- A turning table that carries five loaded, spinning poles in a coating furnace.
- Datum: its underside and axis.
- Drive: a shaft with a 140 shoulder at z = 0 and, above it, a square of 103.8 with corners of radius 30, 48 tall. A plate of 150 clamps from above.
- Poles: five bearing bushes of 113.9, with wider collars on top, at radius 360, 72° apart. Each brings 1.5 kN.
- A fixed round wall, radius 520 to 540, rises to z = 25 and shuts in the gears under the table; their argon leaves over its edge. Outside it carbide grows on all faces, and 40 mm must stay free.
- A loose cover, radius 632, lies on top and is lifted off by its edge.
- Between batches a fitter stands on the empty table to change the gas nozzles: 1,000 N, at worst at the edge.
- 300 N m; about 1,300 °C, hydrogen and HCl.
- Six a year.

Size, heat and gas leave graphite, turned from one slab. The thickness is 50, just over the shaft's 48 mm square, so the clamp plate presses on the table and not on the square. The load bends it hardest at the shoulder: 7,500 N x 290 mm / (π x 140) = 4,900 N mm per mm, and 6 x 4,900 / 50² = 12 MPa.

The fixed wall runs in a groove from radius 516 to 544, 31 deep. That leaves 4 mm at each side and 6 over its top, a narrow way, and the argon that flows out through it keeps process gas from the gears and carbide out of the gap. Only 19 mm of graphite remains there, but it lies outside the poles and carries just the rim and, between batches, the fitter. His 1,000 N at the edge, 104 mm out and spread over twice that width, make 500 N mm per mm, and 6 x 500 / 19² = 8 MPa, less than at the shoulder. On the outer side the groove's mouth widens to radius 580, 15 deep, for the 40 mm that the coat needs.

The radius of 620 leaves the cover 12 mm of overhang to grip. The five seats of 114 and the square are milled.

The model, in CadQuery:

```python
"""Table."""

import cadquery as cq

LIFE_GAP = 40
POLE_R = 360
POLE_ANGLES = [90 + 72 * k for k in range(5)]
TABLE_R = 620
TABLE_H = 205
TABLE_T = 50
CURB_R, CURB_H, CURB_GAP = (520, 540), (100, 230), 4  # wall of the gear case, and its gap in the table's groove
POLE_BUSH_D = 114
TABLE_SQUARE = (104, 30)


def tube(d, bore, long):
    return cq.Workplane("XY").circle(d / 2).circle(bore / 2).extrude(long)


def square(size, z0, z1):
    """A driving square with round corners."""
    return (
        cq.Workplane("XY", origin=(0, 0, z0))
        .rect(size[0], size[0])
        .extrude(z1 - z0)
        .edges("|Z")
        .fillet(size[1])
    )


TABLE_GROOVES = [(CURB_R[0] - CURB_GAP, CURB_R[1] + CURB_GAP, CURB_H[1] - TABLE_H + 6), (CURB_R[1], CURB_R[1] + LIFE_GAP, 15)]

table = (
    cq.Workplane("XY")
    .circle(TABLE_R)
    .polarArray(POLE_R, POLE_ANGLES[0], 360, len(POLE_ANGLES))
    .circle(POLE_BUSH_D / 2)
    .extrude(TABLE_T)
    .cut(square(TABLE_SQUARE, 0, TABLE_T))
)
for inner, outer, deep in TABLE_GROOVES:
    table = table.cut(tube(2 * outer, 2 * inner, deep))

result = table
```
